A BT40 tool of up to 7 kg hangs mouth down in a plastic pot during the change, and four sprung 8 mm balls, housed in this part, hold it by the 45° shoulder of its pull stud, between a 10 mm neck and a 15 mm knob. Counted from the tool's axis, the balls' centres rest at radius 9.5 and must not fall inward when the pot is empty; the passing knob lifts them by 2 mm against springs of 8 mm outside diameter, which push with 36 N at rest and 74 N when lifted. Each spring bears on an M10 plug whose 12 mm head seats at radius 26.2, and the pot is moulded round the part, leaving it a space of 58 mm diameter and 20 mm length; 14,400 a year are called for.

Balls and threaded plugs need harder seats than plastic offers, so this is a steel ring for the pot to be moulded round. I turn it from C45, 54 mm in diameter and 18 mm long. The holding force is ample: on a 45° shoulder four springs of 36 N give about 144 N before friction, against the tool's 69 N.

The bore of 15.5 mm clears the knob by 0.25 mm all round. On the mouth's side it opens to 19 mm over 3 mm, to lead the knob in.

Four radial holes of 8.5 mm guide the balls. They are drilled to a stop, so the drill's point leaves two lips beside the bore, 6.4 mm apart. An 8 mm ball rests on them and cannot fall through. These lips are hardened.

The outer part of each hole is tapped M10. A spot face, 12.5 mm wide and 0.8 mm deep, gives the plug's head a flat seat on the round ring.

The part in CadQuery (millimetres):

```python
"""Detent ring. Steel ring moulded into the pot. Each ball rests on the two lips that the drill's point leaves beside the bore."""

import math
import cadquery as cq

DRILL_POINT = math.tan(math.radians(31)) / 2  # its height, in diameters
DETENT_R = 9.5
BALL_D = 8
RING_D = 54
RING_L = 18
RING_BORE = 15.5
PLUG_L = 9
PLUG_HOLE = 12.5
PLUG_SEAT = 0.8

BALL_LIP = (DETENT_R ** 2 + (RING_BORE / 2) ** 2 - (BALL_D / 2) ** 2) / (2 * DETENT_R)
BALL_HOLE_DEPTH = RING_D / 2 - BALL_LIP + DRILL_POINT * math.sqrt(RING_BORE ** 2 - 4 * BALL_LIP ** 2)  # to the drill's point

core, tip = 8.5, RING_D / 2 - BALL_HOLE_DEPTH  # M10 tap drill, and the x of its point
seat = RING_D / 2 - PLUG_SEAT

ring = (
    cq.Workplane("XZ")
    .polyline([
        (19 / 2, -RING_L / 2),
        (RING_D / 2, -RING_L / 2),
        (RING_D / 2, RING_L / 2),
        (RING_BORE / 2, RING_L / 2),
        (RING_BORE / 2, 3 - RING_L / 2),
    ])
    .close()
    .revolve(360, (0, 0), (0, 1))
)

# Ball hole, plug thread and plug seat, turned about x
ball_hole = (
    cq.Workplane("XY")
    .polyline([
        (tip, 0),
        (tip + DRILL_POINT * core, core / 2),
        (RING_D / 2 - PLUG_L, core / 2),
        (RING_D / 2 - PLUG_L, 10 / 2),
        (seat, 10 / 2),
        (seat, PLUG_HOLE / 2),
        (seat + 2, PLUG_HOLE / 2),
        (seat + 2, 0),
    ])
    .close()
    .revolve(360, (0, 0), (1, 0))
)

for k in range(4):
    ring = ring.cut(ball_hole.rotate((0, 0, 0), (0, 0, 1), 90 * k))

result = ring
```
